The moving member of a lifting axis carries a gripper on its lower end and slides 1,000 mm through a fixed housing, 300 a year. From its centre, with x lengthwise, it takes a 15 mm wide guide rail, 1,220 mm long with M4 x 16 screws every 60 mm, on each side with backs at y = ±24; on top, helical racks 24 mm wide with backs at y = -19.5 and undersides at z = 26, M6 screws at y = -11.5 every 125 mm from x = -548.5 to 576.5, and 6 mm dowels at x = 357 and 421; beside the racks, M4 screws for limit flags at y = 11 and x = ±546 and ±561; and at each end a block with its inner face at x = ±630, a socket 20 mm deep and four M8 screws on a 35 mm square. A 25 mm bundle of hose and cable must get from end to end without hanging loose outside, the drive pushes with 810 N, sideways stops bend it with 83 N m, and every kilogram saved is one less to lift.

Low mass and a way through both call for a hollow section. A 6063-T6 extrusion, 50 x 56 mm and 1,300 mm long, weighs about 5.9 kg, where a solid bar would weigh 9.8. Its second moment of area is near 0.5 million mm⁴, so 83 N m stresses it by only about 4 MPa.

The duct is 34 mm wide in the middle, enough for the bundle. It narrows above to leave metal for the rack's M6 threads, and at top and bottom for the M8 threads in the ends. Beside the rails 7 mm of wall remains, and the M4 screws use 6.3 mm of it.

As extruded, the faces aren't straight enough for guides. Rail seats 1 mm deep and a rack seat 2 mm deep are milled in one set-up, each 0.5 mm wider than its part, so that rail or rack lies against one shoulder. The dowel holes are reamed through the racks at assembly. The beam is anodised before that.

The part in build123d (millimetres):

```python
"""Beam."""

from math import radians, tan
from build123d import *

PITCH = {3: 0.5, 4: 0.7, 5: 0.8, 6: 1, 8: 1.25, 10: 1.5}
TAP_DRILL = {3: 2.5, 4: 3.3, 5: 4.2, 6: 5, 8: 6.8, 10: 8.5}
DRILL_POINT = 118
TAP_RUN_OUT = 2  # pitches of drilled hole under a blind thread
REAM_RUN_OUT = 0.5
BEAM_L = 1300  # its ends lie in the end blocks
BEAM_W = 50
BEAM_H = 56
BEAM_EDGE = 2
DUCT = [(9.5, -22), (9.5, -14.5), (17, -7), (17, 3.5), (5.5, 15), (5.5, 21)]  # half of the duct for tool lines
DUCT_R = 2
RAIL_SEAT = 1
RACK_SEAT = 2
SEAT_PLAY = 0.5  # rails and racks lie against one side of their grooves
RACK_THREAD_DEEP = 10.5
FLAG_XS = (-561, -546, 546, 561)  # for limit flags that point outward; an M4 head here stops 14.5 short of the drive's pinion, which meshes with the racks, when the beam meets the stop at the end of its travel
FLAG_Y = 11
SPARE_THREAD = 4
SPARE_DEEP = 8
RAIL_W = 15
RAIL_PITCH = 60
RAIL_HOLES = 21
RAIL_SCREW = (4, 16)
RAIL_XS = [RAIL_PITCH * (i - (RAIL_HOLES - 1) / 2) for i in range(RAIL_HOLES)]
RACK_W = 24
LONG_RACK_L = 1000
RACK_X = -611  # the long rack's start from the beam's middle
RACK_Y = -19.5  # the racks' back
RACK_HOLE_Y = 8
RACK_HOLE_PITCH = 125
RACK_SCREW = (6, 25)
RACK_PIN_HOLE = 5.7  # as sold
RACK_DOWEL = (6, 24)  # one on each side of the joint, reamed in once its pitch is set; the beam may grow away from them
RACK_DOWEL_END = 32
RACK_DOWEL_DEEP = 9  # in the beam
LONG_RACK_SCREWS = [RACK_HOLE_PITCH * (i + 0.5) for i in range(8)]
SHORT_RACK_SCREWS = LONG_RACK_SCREWS[:2]
RACK_SCREW_XS = [RACK_X + x for x in LONG_RACK_SCREWS] + [RACK_X + LONG_RACK_L + x for x in SHORT_RACK_SCREWS]
RACK_DOWEL_XS = [RACK_X + LONG_RACK_L + side * RACK_DOWEL_END for side in (-1, 1)]
END_SCREW = (8, 20)
END_SCREW_SPAN = 35
END_THREAD_DEEP = 18


def corners(length, width, x=0, y=0):
    return [(x + i * length / 2, y + j * width / 2) for i, j in ((-1, -1), (1, -1), (1, 1), (-1, 1))]


def facing(way, points):
    """Places on a face that looks the given way."""
    return [Plane(p, z_dir=way).location for p in points]


def point_length(d):
    return d / 2 / tan(radians(DRILL_POINT / 2))


def turned(outline):
    """A solid of revolution about z, from (radius, height) corners."""
    with BuildPart() as part:
        with BuildSketch(Plane.XZ):
            Polygon(*outline, align=None)
        revolve(axis=Axis.Z)
    return part.part


def blind_hole(d, deep, drill, drilled, lead_in=0):
    mouth = [(d / 2 + lead_in, 0), (d / 2, -lead_in)] if lead_in else [(d / 2, 0)]
    return turned([(0, 0), *mouth, (d / 2, -deep), (drill / 2, -deep), (drill / 2, -drilled), (0, -drilled - point_length(drill))])


def tapped_hole(d, deep):
    return blind_hole(d, deep, TAP_DRILL[d], deep + TAP_RUN_OUT * PITCH[d])


DUCT_OUTLINE = DUCT + [(-y, z) for y, z in reversed(DUCT)]

with BuildPart() as beam:
    with BuildSketch(Plane.YZ) as section:
        Rectangle(BEAM_W, BEAM_H)
        chamfer(section.vertices(), BEAM_EDGE)
    extrude(amount=BEAM_L / 2, both=True)
    with BuildSketch(Plane.YZ) as duct:
        Polygon(*DUCT_OUTLINE, align=None)
        fillet(duct.vertices(), DUCT_R)
    extrude(amount=BEAM_L / 2, both=True, mode=Mode.SUBTRACT)
    with BuildSketch(Plane.YZ):  # seats of the rails and the racks
        with Locations((-BEAM_W / 2, SEAT_PLAY / 2), (BEAM_W / 2, SEAT_PLAY / 2)):
            Rectangle(2 * RAIL_SEAT, RAIL_W + SEAT_PLAY)
        with Locations((RACK_Y, BEAM_H / 2)):
            Rectangle(RACK_W + SEAT_PLAY, 2 * RACK_SEAT, align=(Align.MIN, Align.CENTER))
    extrude(amount=BEAM_L / 2, both=True, mode=Mode.SUBTRACT)
    with Locations(facing((0, 1, 0), [(x, 0, 0) for x in RAIL_XS])):
        Hole(RAIL_SCREW[0] / 2, BEAM_W)
    seat = BEAM_H / 2 - RACK_SEAT
    with Locations([(x, RACK_Y + RACK_HOLE_Y, seat) for x in RACK_SCREW_XS]):
        add(tapped_hole(RACK_SCREW[0], RACK_THREAD_DEEP), mode=Mode.SUBTRACT)
    with Locations([(x, RACK_Y + RACK_HOLE_Y, seat) for x in RACK_DOWEL_XS]):  # drilled and reamed through the racks
        add(blind_hole(RACK_DOWEL[0], RACK_DOWEL_DEEP, RACK_PIN_HOLE, RACK_DOWEL_DEEP + REAM_RUN_OUT), mode=Mode.SUBTRACT)
    with Locations([(x, FLAG_Y, BEAM_H / 2) for x in FLAG_XS]):
        add(tapped_hole(SPARE_THREAD, SPARE_DEEP), mode=Mode.SUBTRACT)
    for side in (-1, 1):
        with Locations(facing((side, 0, 0), [(side * BEAM_L / 2, y, z) for y, z in corners(END_SCREW_SPAN, END_SCREW_SPAN)])):
            add(tapped_hole(END_SCREW[0], END_THREAD_DEEP), mode=Mode.SUBTRACT)

result = beam.part
```
